Eight countersunk M4 screws stand radially round each link joint of a robot arm. They need a cover that keeps cream and cleaning liquid out and comes off for service.

- Seat: a cylinder 85 mm in diameter; the screw heads lie just under its surface.
- Where the joint turns, the space along the axis is 8.85 mm, from a fixed shoulder to a loose plastic wear ring 1 mm thick. The wear ring must be kept lightly against the turning housing behind it. Where the joint is fixed, the space is 9.15 mm, between two shoulders.
- Neighbouring surfaces are 86.6 to 87 mm across. The cover may stand up to 1.5 mm above them.
- It must pass over the 87 mm housing during assembly and hold without glue or tools.
- Needed: 9,000 a year.

The cover has to stretch over an 87 mm housing and then grip an 85 mm seat, so it is an endless band of NBR, compression-moulded. NBR stands up to the oils in creams.

Its bore is 83.8 mm. On the seat it is stretched by 1.2 mm, or 1.4 %, which holds it without glue and is low enough for years of rest. The wall is 1.8 mm, so fitted it stands about 1 mm above the neighbouring surfaces.

The width does a second job. At 9.15 mm the band is 0.3 mm wider than the space at a turning joint, so its edge pushes the wear ring against the housing and closes the gap. The section is a plain rectangle and has no right way round, so it can't be fitted wrongly.

The part in build123d (millimetres):

```python
"""Large flat ring. Stretched over the screws; at a turning seam its edge presses the wear ring against the housing."""

from dataclasses import dataclass
from math import hypot, radians, tan
from build123d import *

CAST_RADIUS = 1
BALL_BEARING = {6801: (12, 14.9, 21, 5), 6802: (15, 17.9, 24, 5), 6803: (17, 19.9, 26, 5), 6804: (20, 23.8, 32, 7)}
SEAM_GAP = 1.35
WEAR_RING = 1
SLEEVE_STEP = 1
BAND_THICK, BAND_STRETCH, BAND_PRESS = 1.2, 1.2, 0.3
DECK = 4.5
HUB_HEIGHT = 9
SHAFT_END = 2.6
BOSS_PROUD = 2
PLATE_THICK = 3
PLATE_LIP = 0.8
BEARING_FLOAT = 0.2
CLIP_Z = 5
MOTOR_RING_Z = 6.2
COVER_Z = 17.6
RING = 2.5
COVER = 2
LONG_POST = 12


@dataclass(frozen=True)
class Size:
    """One size of joint. Its origin is where the side port's axis (+X) meets its own; the lid is at +Z, the output at -Z."""

    name: str
    d: float  # barrel
    end: float  # z of the barrel's output end
    blend: float  # between barrel and port
    rim: tuple  # z on the axis and slope of the lid's seat
    crown: tuple  # z on the axis, slope, edge radius and draft of the lid
    band: float  # width of a seam's sleeve; the flat ring is wider (ring_width)
    spigot: float
    seam: tuple  # thread, length and count of the seam's radial screws
    main: tuple  # bore, raceway and width of the crossed roller bearing; the centre tube's collar passes the bore
    gear: tuple  # pitch diameter, tooth width and cup length of the strain wave set
    gear_screws: tuple  # thread, length, count, circle
    gear_pin: float  # angle of the dowel on that circle
    gear_pin_length: float
    hub_screws: tuple  # thread, length, count, circle
    hub_pin: float  # two dowels on that circle
    tube: tuple  # centre tube, outside and inside
    bearings: tuple  # front and rear of the rotor shaft
    motor: tuple  # stator outside and bore, rotor bore
    winding: tuple  # z from and to, overhang beyond the laminations
    plate: float  # z of the motor plate's top
    post_r: float
    flat: float  # plate and board end here, so that wires can rise from the port
    catch_r: float
    spokes: int  # of the brake star; the fast wrists have fewer, so that the star is light and the pin has time to fall
    clutch: tuple  # strip of the wave spring, and its force as fitted
    clutch_rim: float  # width of the friction faces
    encoder: tuple  # diameter of the rings, radius of their readers, and the readers' type
    lid_post: float
    plugs: tuple  # JST series for the supply at the port, the supply at the hollow shaft, and the motor

    r = property(lambda s: s.d / 2)
    port_d = property(lambda s: s.d - 0.4)
    sleeve = property(lambda s: s.d - 2 * SLEEVE_STEP)
    reach = property(lambda s: -s.end + SEAM_GAP + s.band)  # to the shoulder of the next link's sleeve
    ring_width = property(lambda s: s.band + SEAM_GAP - WEAR_RING + BAND_PRESS)
    gear_d = property(lambda s: s.d - 6)
    main_z = property(lambda s: s.end + 0.5)
    main_top = property(lambda s: s.main_z + s.main[2])
    deck = property(lambda s: s.main_top + s.gear[2])
    spline_z = property(lambda s: s.deck - s.gear[1])
    boss_d = property(lambda s: s.hub_screws[3] + s.hub_screws[0] + 3)
    gear_thread = property(lambda s: 2 * s.gear_screws[0] + 0.5)  # through the deck and a boss on it
    gear_head_z = property(lambda s: s.deck + s.gear_thread - s.gear_screws[1])
    gear_pin_z = property(lambda s: s.deck + DECK - s.gear_pin_length)
    hub_head_z = property(lambda s: s.main_top + BOSS_PROUD - s.hub_screws[1])
    hub_pin_length = property(lambda s: s.hub_screws[1] - BOSS_PROUD)  # the screws reach the flexspline first
    front = property(lambda s: BALL_BEARING[s.bearings[0]])
    rear = property(lambda s: BALL_BEARING[s.bearings[1]])
    shaft = property(lambda s: s.front[0])
    cam_seat = property(lambda s: s.shaft - 1)
    ring_seat = property(lambda s: s.shaft - 1.5)
    seal_d = property(lambda s: s.shaft + 6)
    front_z = property(lambda s: s.deck + HUB_HEIGHT - s.front[3])
    rear_z = property(lambda s: s.plate - PLATE_LIP - BEARING_FLOAT - s.rear[3])
    clip_z = property(lambda s: s.plate + CLIP_Z)
    tube_track = property(lambda s: s.tube[0] + 2)
    tube_seal_d = property(lambda s: s.tube_track + 10)
    tube_seal_z = property(lambda s: s.spline_z - SHAFT_END - 0.2)  # its side toward the shaft's end
    encoder_d = property(lambda s: s.encoder[0])
    tie_r = property(lambda s: s.encoder_d / 2 - 3.5)
    shaft_top = property(lambda s: s.plate + MOTOR_RING_Z + RING)
    stack = property(lambda s: (s.winding[0] + s.winding[2], s.winding[1] - s.winding[2]))
    tube_top = property(lambda s: s.plate - PLATE_THICK)  # of the housing's motor tube
    board_r = property(lambda s: s.post_r + 4)
    cover_hole = property(lambda s: s.tube[0] + 0.5)
    cover_top = property(lambda s: s.plate + COVER_Z + COVER)
    lid_seat = property(lambda s: s.cover_top + s.lid_post)
    rim_high = property(lambda s: s.rim[0] + s.r * tan(radians(s.rim[1])))
    rim_low = property(lambda s: 2 * s.rim[0] - s.rim_high)


LARGE = Size("Large", d=87, end=-55, blend=7, rim=(29.5, 20), crown=(54.5, 4.5, 7.5, 1.5), band=8.5, spigot=78, seam=(4, 10, 8),
             main=(15, 50, 11), gear=(43.2, 6.5, 22), gear_screws=(4, 35, 9, 72), gear_pin=100, gear_pin_length=30, hub_screws=(5, 20, 6, 23), hub_pin=4,
             tube=(12, 10), bearings=(6803, 6804), motor=(60, 38, 26), winding=(-14.5, 7.5, 5), plate=13.5, post_r=35.5, flat=31.5,
             catch_r=23, spokes=4, clutch=(0.26, 310), clutch_rim=4, encoder=(34.5, 13.5, "iC-MU150"), lid_post=LONG_POST, plugs=("VH", "VH", "VH"))


def corners(profile):
    """A turned outline of (diameter, z) or (diameter, z, chamfer) as (radius, z) points."""
    plain, points = [(p[0] / 2, p[1]) for p in profile], []
    for k, (r, z) in enumerate(plain):
        if len(profile[k]) == 2:
            points.append((r, z))
            continue
        for r2, z2 in (plain[k - 1], plain[(k + 1) % len(plain)]):
            share = profile[k][2] / hypot(r2 - r, z2 - z)
            points.append((r + (r2 - r) * share, z + (z2 - z) * share))
    return points


def section(profile, rounds=(), radius=CAST_RADIUS):
    """The half section to revolve about Z; rounds lists the corners that get a radius."""
    points = corners(profile)
    with BuildSketch(Plane.XZ) as half:
        with BuildLine():
            Polyline(*points, close=True)
        make_face()
        if rounds:
            fillet([half.vertices().sort_by_distance((profile[k][0] / 2, profile[k][1], 0))[0] for k in rounds], radius)
    return half.sketch


def ring_profile(outside, bore, low, high, edge=0):
    return [(d, z, edge) if edge and d else (d, z) for d, z in ((bore, low), (outside, low), (outside, high), (bore, high))]


s = LARGE
outside = s.sleeve + 2 * BAND_THICK
bore = s.sleeve - BAND_STRETCH
low = 0
high = s.ring_width
edge = 0

with BuildPart() as ring:
    revolve(section(ring_profile(outside, bore, low, high, edge)), Axis.Z)

result = ring.part
```
